Carries a motor's rotor and hands its torque to a sun gear: 158 Nm at peak, up to 9,600 rpm.

Positions run from the front bearing's front face, positive to the rear:
- Oil seal for a 35 mm shaft: -9.5 to -2.5
- Front bearing, 35 mm bore: 0 to 14; it must hold the shaft both ways
- Rotor core, 45 mm bore: 20 to 92, with two opposite keyways for keys 14 x 9 x 56
- Rear bearing, 25 mm bore: 95 to 107
- Angle sensor's rotor, 10 mm bore with a flat 4.2 mm from the axis: 114 to 121
- Sun gear, coaxial, entering from the front: it stops against the shaft's end at -13. Its spline (module 1, 20 teeth, 25° pressure angle, 22 mm outside) lies at 4.8 to 20.8, and a 14 mm pilot follows to 35.3

The front bearing is pushed on over the seal's running surface. Oil in front, dry behind. 200 a year.

Everything here is round and coaxial, so the shaft is turned from 42CrMo4 bar sold hardened and tempered, and its seats are ground. Only the seal track is hardened further. It is ground to 34.95 mm, just under the bearing seat, so the bearing slides over it without marking it. A circlip groove in front and a 42 mm shoulder behind hold the bearing's ring.

A 52 mm collar stops the rotor core. The keyways lie opposite each other for balance.

The spline sits inside the front end. The bore ahead of it is opened to 23 mm so that the tool can enter, and a 6 mm groove behind gives the chips room. A 14 mm bore beyond guides the sun's pilot. Where the spline lies under the bearing, the section is 35 mm outside and 22.4 inside. Full torque there gives 158,000 × 17.5 / 122,600 = 23 MPa, so fits set the sizes, not strength.

The part in build123d (millimetres):

```python
"""Rotor shaft.

z = 0 is the shaft's front end, 13 mm ahead of the front bearing's front face; +z points to the rear.
Names that end in _AT are places along the whole drive, where the shaft's front end lies at 76.
"""

import math
from collections import namedtuple
from build123d import *

Turned = namedtuple("Turned", "start outside inside grooves", defaults=((), ()))
Teeth = namedtuple("Teeth", "module count root tip")


def polar(r, angle):
    return r * math.cos(math.radians(angle)), r * math.sin(math.radians(angle))


STACK_AT = 109
SHAFT_AT = 76
PLAY = 0.05
CHAMFER = 0.5
SNUG = 0.008
TIGHT = 0.03
SHAFT_SPLINE = Teeth(1, 20, 19, 22.4)
SPLINE_LASH = 0.06
PRESSURE_ANGLE = 25
B6007, B6005 = (35, 62, 14), (25, 47, 12)
INPUT_SEAL = (35, 52, 7)
CLIP_GROOVE_W = 1.6
SUN1_PILOT_D = 14
STACK_L = 72
ROTOR_BORE = 45
FRONT_BEARING_AT, REAR_BEARING_AT, RESOLVER_AT = 89, 184, 203
KEYS, KEY_W, KEY_H, KEY_L, KEY_DEPTH = 2, 14, 9, 56, 5.5  # DIN 6885 A, opposite each other for balance
RESOLVER_BORE = 10
RESOLVER_T = 7
KEY_Z, SHAFT_L = STACK_AT + STACK_L / 2 - SHAFT_AT, RESOLVER_AT + RESOLVER_T + 1 - SHAFT_AT
SHAFT_SPLINE_Z, CHIP_ROOM = (17, 34), 6
SHAFT_CLIP = (33, 41, 1.5)  # DIN 471 35 x 1.5; holds the rotor in its front bearing, which slides over the seal's track
SHAFT = Turned(0, [(INPUT_SEAL[0] - PLAY, FRONT_BEARING_AT - SHAFT_AT, 1), (B6007[0] + SNUG, FRONT_BEARING_AT + B6007[2] - SHAFT_AT, 0), (42, STACK_AT - 3 - SHAFT_AT), (52, STACK_AT - SHAFT_AT),
                   (ROTOR_BORE + 2 * TIGHT, STACK_AT + STACK_L - SHAFT_AT), (31, REAR_BEARING_AT - SHAFT_AT), (B6005[0] + SNUG, REAR_BEARING_AT + B6005[2] - SHAFT_AT),
                   (14, RESOLVER_AT - SHAFT_AT), (RESOLVER_BORE + TIGHT, SHAFT_L)],
               [(23, SHAFT_SPLINE_Z[0]), (SHAFT_SPLINE.root, SHAFT_SPLINE_Z[1] + CHIP_ROOM + 1), (SUN1_PILOT_D, 49), (0, SHAFT_L)],
               [(SHAFT_SPLINE_Z[1], CHIP_ROOM, 23), (FRONT_BEARING_AT - SHAFT_AT - CLIP_GROOVE_W, CLIP_GROOVE_W, SHAFT_CLIP[0])])
RESOLVER_FLAT = 4.2


def contour(start, steps, inside=False):
    """The (radius, z) corners of a row of steps, with every outer corner chamfered."""
    points, way = [], -1 if inside else 1
    for k, (d, end, *own) in enumerate(steps):
        r, z = d / 2, steps[k - 1][1] if k else start
        size = (own[0] if own else CHAMFER) if d else 0
        deep, long = size if isinstance(size, tuple) else (size, size)
        first = deep and (k == 0 or way * (d - steps[k - 1][0]) > 0)
        last = deep and (k == len(steps) - 1 or way * (d - steps[k + 1][0]) > 0)
        points += [(r - way * deep, z), (r, z + long)] if first else [(r, z)]
        points += [(r, end - long), (r - way * deep, end)] if last else [(r, end)]
    return list(dict.fromkeys((round(r, 6), round(z, 6)) for r, z in points))


def diameter_at(steps, z):
    return next((step[0] for step in steps if z < step[1]), 0)


def groove_mouth(shape, groove):
    """The diameter that a groove is cut into."""
    z, width, d = groove
    return min((diameter_at(steps, z + width / 2) for steps in (shape.outside, shape.inside)), key=lambda mouth: abs(mouth - d))


def half_section(shape):
    inside = shape.inside or [(0, shape.outside[-1][1])]
    with BuildSketch(Plane.XZ) as sketch:
        Polygon(*contour(shape.start, shape.outside), *contour(shape.start, inside, True)[::-1], align=None)
        for z, width, d in shape.grooves:
            mouth = groove_mouth(shape, (z, width, d))
            with Locations(((d + mouth) / 4, z + width / 2)):
                Rectangle(abs(mouth - d) / 2, width, mode=Mode.SUBTRACT)
    return sketch.sketch


def flank(teeth, thinner, points=5):
    """(radius, half angle) up an involute flank."""
    pitch_r, alpha = teeth.module * teeth.count / 2, math.radians(PRESSURE_ANGLE)
    base_r = pitch_r * math.cos(alpha)
    at_base = (math.pi * teeth.module / 2 - thinner) / (2 * pitch_r) + math.tan(alpha) - alpha
    low = max(base_r, teeth.root / 2)
    radii = [low + (teeth.tip / 2 - low) * k / (points - 1) for k in range(points)]
    rolls = [math.acos(min(base_r / r, 1)) for r in radii]
    return [(r, math.degrees(at_base - math.tan(roll) + roll)) for r, roll in zip(radii, rolls)]


def toothed(teeth, thinner, z=0):
    """The outline of a toothed wheel, with a tooth on +x."""
    side, pitch, root = flank(teeth, thinner, 3), 360 / teeth.count, teeth.root / 2
    foot, up, down = side[0][1], [polar(r, -half) for r, half in side], [polar(r, half) for r, half in side[::-1]]
    with BuildLine() as tooth:
        ThreePointArc(*up)
        ThreePointArc(up[-1], (teeth.tip / 2, 0), down[0])
        ThreePointArc(*down)
        if side[0][0] > root:
            Line(polar(root, -foot), up[0])
            Line(down[-1], polar(root, foot))
        ThreePointArc(*[polar(root, turn) for turn in (foot, pitch / 2, pitch - foot)])
    return Face(Wire([Pos(0, 0, z) * Rot(0, 0, k * pitch) * edge for k in range(teeth.count) for edge in tooth.edges()]))


def make_rotor_key():
    with BuildPart() as key:
        with BuildSketch(Plane.YZ):
            SlotOverall(KEY_L, KEY_W, rotation=90)
        extrude(amount=KEY_H)
    return key.part


key = make_rotor_key()
with BuildPart() as shaft:
    revolve(half_section(SHAFT), Axis.Z)
    extrude(toothed(SHAFT_SPLINE, -SPLINE_LASH / 2, SHAFT_SPLINE_Z[0]), SHAFT_SPLINE_Z[1] - SHAFT_SPLINE_Z[0], dir=(0, 0, 1), mode=Mode.SUBTRACT)
    with Locations((0, 0, KEY_Z)), PolarLocations(ROTOR_BORE / 2 - KEY_DEPTH, KEYS):
        add(key, mode=Mode.SUBTRACT)
    with Locations((RESOLVER_FLAT, 0, RESOLVER_AT - SHAFT_AT)):
        Box(2, RESOLVER_BORE, RESOLVER_T + 1, align=(Align.MIN, Align.CENTER, Align.MIN), mode=Mode.SUBTRACT)

result = shaft.part
```
